- Props the floor of a plastic cargo tub, so that groceries don't push it down onto the electronics below.
- Datum: centre of the cable hole in the robot's floor; x across, y to the rear, z from the floor's top, in mm.
- The tub's underside is at z 50.8.
- M4 threads in the floor at x ±62, y −40 and 52. The chassis walls run underneath at x ±67 to ±70.
- A 34 mm hole at the datum brings cables up; they spread forward, back and sideways, up to z 34.
- Boxes stand at x beyond ±90, at y below −49, and at y above 46 within x ±55.
- Load: 20 kg of cargo, 1.4 kN in a kerb hit.
- Dry but dusty bay. 100 needed yearly.

Cables rise in the middle and leave on every side, so the stand is a bridge: open at both ends, with an arch 112 mm wide and 37 mm high through both legs. That clears the cables by 3 mm.

It is laser-cut and bent from 1.5 mm 5052. The arch leaves four legs, each 30 mm wide, which come down close to the chassis walls, where the thin floor is stiff. Each takes 350 N of the 1.4 kN. A 50 mm leg of that section buckles at π² × 70,000 × 8.4 / 50² = 2.3 kN.

The top is 172 mm wide, which stays 4 mm inside the boxes at the sides. Four short feet turn outward for the screws, so a driver reaches them from above; the rear pair passes beside the middle box. A 120 × 36 mm slot lightens the top. It leaves only 52 mm of sheet at mid-span, so the top may take a set in a kerb hit with full load; that is to be tested.

CAD program (CadQuery, mm):

```python
"""Tub stand. The cables pass through its arches and its open ends. Here z runs from the ground, and the floor's top is at z 310.2."""

import cadquery as cq

BODY_Z = 306
SHELL_T = 3
THIN = 1.5
PAN_T = 1.2
FLOOR_Z = BODY_Z + SHELL_T
DECK_Z = 704
TUB_PROFILE = [(-25, -16, 0), (-25, 0, 7), (0, 0, 2), (3, 175, 6), (7, 181, 6), (10, 346, 25), (40, 346, 0)]  # inset, depth, rounding
TUB_SEAL_T = 3
STAND_W, STAND_YS, STAND_FOOT, STAND_ARCH, STAND_SCREW_X, STAND_WINDOW = 172, (-30, 42), 16, (112, 37), 62, (120, 36)  # it props the tub's floor on the chassis walls
CLEAR = {3: 3.4, 4: 4.5, 5: 5.5, 8: 9}

FLOOR_TOP = FLOOR_Z + PAN_T
STAND_SCREWS = [(side * STAND_SCREW_X, y + out * (STAND_FOOT - 6)) for side in (-1, 1) for y, out in zip(STAND_YS, (-1, 1))]
TUB_TOP = DECK_Z + TUB_SEAL_T
TUB_FLOOR_Z = TUB_TOP - TUB_PROFILE[-1][1]

front, rear = STAND_YS
half = THIN / 2

# the bent sheet, with inside radius THIN
stand = (
    cq.Workplane("YZ")
    .polyline([
        (front - STAND_FOOT, FLOOR_TOP),
        (front + half, FLOOR_TOP),
        (front + half, TUB_FLOOR_Z - THIN),
        (rear - half, TUB_FLOOR_Z - THIN),
        (rear - half, FLOOR_TOP),
        (rear + STAND_FOOT, FLOOR_TOP),
        (rear + STAND_FOOT, FLOOR_TOP + THIN),
        (rear + half, FLOOR_TOP + THIN),
        (rear + half, TUB_FLOOR_Z),
        (front - half, TUB_FLOOR_Z),
        (front - half, FLOOR_TOP + THIN),
        (front - STAND_FOOT, FLOOR_TOP + THIN),
    ])
    .close()
    .extrude(STAND_W / 2, both=True)
    .edges("|X and (not (<Y or >Y or <Z or >Z))")
    .fillet(THIN)
    .edges("|X and (<Z or >Z) and (not (<Y or >Y))")
    .fillet(2 * THIN)
)

# arches
arch = (
    cq.Workplane("XY")
    .box(STAND_ARCH[0], 2 * STAND_W, 2 * STAND_ARCH[1])
    .edges("|Y")
    .fillet(8)
    .translate((0, 0, FLOOR_TOP))
)

# window in the top
window = (
    cq.Workplane("XY", origin=(0, (front + rear) / 2, TUB_FLOOR_Z))
    .slot2D(*STAND_WINDOW)
    .extrude(-THIN)
)

# screw holes in the feet
screws = (
    cq.Workplane("XY", origin=(0, 0, FLOOR_TOP))
    .pushPoints(STAND_SCREWS)
    .circle(CLEAR[4] / 2)
    .extrude(THIN)
)

result = stand.cut(arch).cut(window).cut(screws)
```
